In a solar toy the motor lies at right angles to the gear shafts. This gear takes the motor's motion round that corner, slows it four times and passes it on. Heights are measured from the gear's back.

- It spins freely on a fixed 1.5 mm steel shaft at 2,250 rpm, dry. A boss 4.4 mm across carries its back.
- The motor's pinion has 8 teeth of module 0.5, shifted by +0.45. Its axis crosses the shaft's at a height of 4.3 mm, and its teeth lie 6.2 to 9.7 mm from the shaft.
- The next wheel has 32 teeth of module 0.5, shifted by -0.45. Its axis is 10 mm away, and its teeth span heights of 3.9 to 5.3 mm.
- Another gear on the same shaft begins at a height of 7.6 mm.
- The next gear's shaft leaves a radius of 9.2 mm free. The boss of the gearbox's output shaft, which reaches a height of 2.8 mm, leaves only 8.9 mm.
- Torque is at most 0.19 mN m. Yearly need: 100,000.

Four times slower than 8 teeth means 32, cut on the face of a disc because the axes cross. Acetal runs dry on steel at this speed, and injection moulding forms both sets of teeth in one piece.

The face teeth stand between 7.7 and about 8.6 mm from the axis, within the pinion's reach and inside the 8.9 mm limit. The band is narrow, but each tooth changes along it to match how the pinion rolls at that radius. The tips reach a height of 2.6 mm, so the next wheel passes 1.3 mm above them.

An 8-tooth pinion, shifted by +0.45 to suit the wheel it drives, rises from the web to 7.4 mm. That leaves 0.2 mm of end play under the gear above. The bore is 1.6 mm, loose enough to spin and close enough to keep the small teeth in mesh. The web is 1.1 mm thick and the rim under the teeth 1.5 mm.

The part in build123d (millimetres):

```python
"""Crown gear."""

import math
from build123d import *

def polar(centre, radius, degrees):
    return (centre[0] + radius * math.cos(math.radians(degrees)), centre[1] + radius * math.sin(math.radians(degrees)))


LEAD_IN = 0.3
PINION = dict(module=0.5, teeth=8, shift=0.45, root=1.6, tip=2.65, thin=0.05, crown=0)
CROWN_TEETH, CROWN_IN_R, CROWN_OUT_R, CROWN_BACKLASH = 32, 7.7, 8.6, 0.1
CROWN_TIP, CROWN_ROOT, CROWN_WEB, CROWN_BACK = 1.7, 2.8, 3.2, 4.3  # from the motor's axis, with the crown's back on its boss, where the tooth force keeps it
SHAFT_D = 1.5
GEAR_BORE, GEAR_FLOAT = SHAFT_D + 0.1, 0.2
SECOND_OUT = 0.3
MOTOR_Y = 3


def turned(*profile):
    """A solid of revolution about Z through (r, z) points."""
    with BuildPart() as solid:
        with BuildSketch(Plane.XZ):
            with BuildLine():
                Polyline(*profile, close=True)
            make_face()
        revolve(axis=Axis.Z)
    return solid.part


def bore(d, mouth, end):
    """A straight hole with a lead-in at its mouth."""
    lead = math.copysign(LEAD_IN, end - mouth)
    return turned((0, mouth), (d / 2 + LEAD_IN, mouth), (d / 2, mouth + lead), (d / 2, end), (0, end))


def half_tooth(gear, r):
    """Half the angle that a 20 degree involute tooth covers at radius r, undercut as its rack leaves it."""
    m, z, shift, pressure = gear["module"], gear["teeth"], gear["shift"], math.radians(20)
    pitch, involute = m * z / 2, lambda a: math.tan(a) - a
    base, deepest = pitch * math.cos(pressure), pitch - m * (1 - shift)
    thick = m * (math.pi / 2 + 2 * shift * math.tan(pressure)) - gear["thin"]
    flank = thick / (2 * pitch) + involute(pressure) - involute(math.acos(min(base / r, 1)))
    if r > base:
        return flank
    run = math.sqrt(max(r * r - deepest * deepest, 0))
    gap = (m * (math.pi / 4 - math.tan(pressure)) + gear["thin"] / 2 - run) / pitch + math.atan(run / deepest)
    return min(flank, math.pi / z - gap)


def gear_outline(gear, lean=0.0):
    """The toothed outline, with a tooth on +X; lean takes the draft off all round."""
    z, root, top = gear["teeth"], gear["root"], gear["tip"] - gear["crown"]
    flank = [(r - lean, math.degrees(half_tooth(gear, r) - lean / r)) for r in (root + (top - root) * k / 6 for k in range(7))]
    with BuildSketch() as outline:
        with BuildLine():
            for middle in (360 * k / z for k in range(z)):
                rise, fall = ([polar((0, 0), r, middle + way * a) for r, a in flank] for way in (-1, 1))
                Spline(*rise)
                ThreePointArc(rise[-1], polar((0, 0), gear["tip"] - lean, middle), fall[-1])
                Spline(*fall[::-1])
                ThreePointArc(fall[0], polar((0, 0), root - lean, middle + 180 / z), polar((0, 0), root - lean, middle + 360 / z - flank[0][1]))
        make_face()
    return outline.sketch.face()


def teeth(gear, wide, narrow, draft=0.0):
    """A toothed disc between two heights; with draft it is smaller at the second."""
    with BuildPart() as disc:
        if draft:
            lean = abs(narrow - wide) * math.tan(math.radians(draft))
            loft([Pos(0, 0, wide) * gear_outline(gear), Pos(0, 0, narrow) * gear_outline(gear, lean)], ruled=True)
        else:
            extrude(Pos(0, 0, wide) * gear_outline(gear), amount=narrow - wide, dir=(0, 0, 1))
    return disc.part


def crown_tooth():
    """At each radius the tooth is the rack that the motor's pinion rolls on there."""
    base = PINION["module"] * PINION["teeth"] / 2 * math.cos(math.radians(20))
    with BuildPart() as tooth:
        for radius in (CROWN_IN_R, CROWN_OUT_R - 0.05):
            rolling = radius * PINION["teeth"] / CROWN_TEETH
            half = math.pi * radius / CROWN_TEETH - rolling * half_tooth(PINION, rolling) - CROWN_BACKLASH / 2
            root, tip = ((half + (level - rolling) * math.tan(math.acos(base / rolling)), CROWN_BACK - level) for level in (CROWN_ROOT, CROWN_TIP))
            with BuildSketch(Plane.YZ.offset(radius)):
                Polygon((-root[0], root[1]), root, tip, (-tip[0], tip[1]), align=None)
        loft()
    return tooth.part


CROWN_L = MOTOR_Y + CROWN_BACK + SECOND_OUT - GEAR_FLOAT

web, rim = CROWN_BACK - CROWN_WEB, CROWN_BACK - CROWN_ROOT
with BuildPart() as gear:
    add(turned((0, 0), (CROWN_OUT_R, 0), (CROWN_OUT_R, rim), (CROWN_IN_R - 0.2, rim), (CROWN_IN_R - 0.4, web), (0, web)))
    with PolarLocations(0, CROWN_TEETH):
        add(crown_tooth())
    add(teeth(PINION, web, CROWN_L))
    add(bore(GEAR_BORE, 0, CROWN_L), mode=Mode.SUBTRACT)

result = gear.part
```
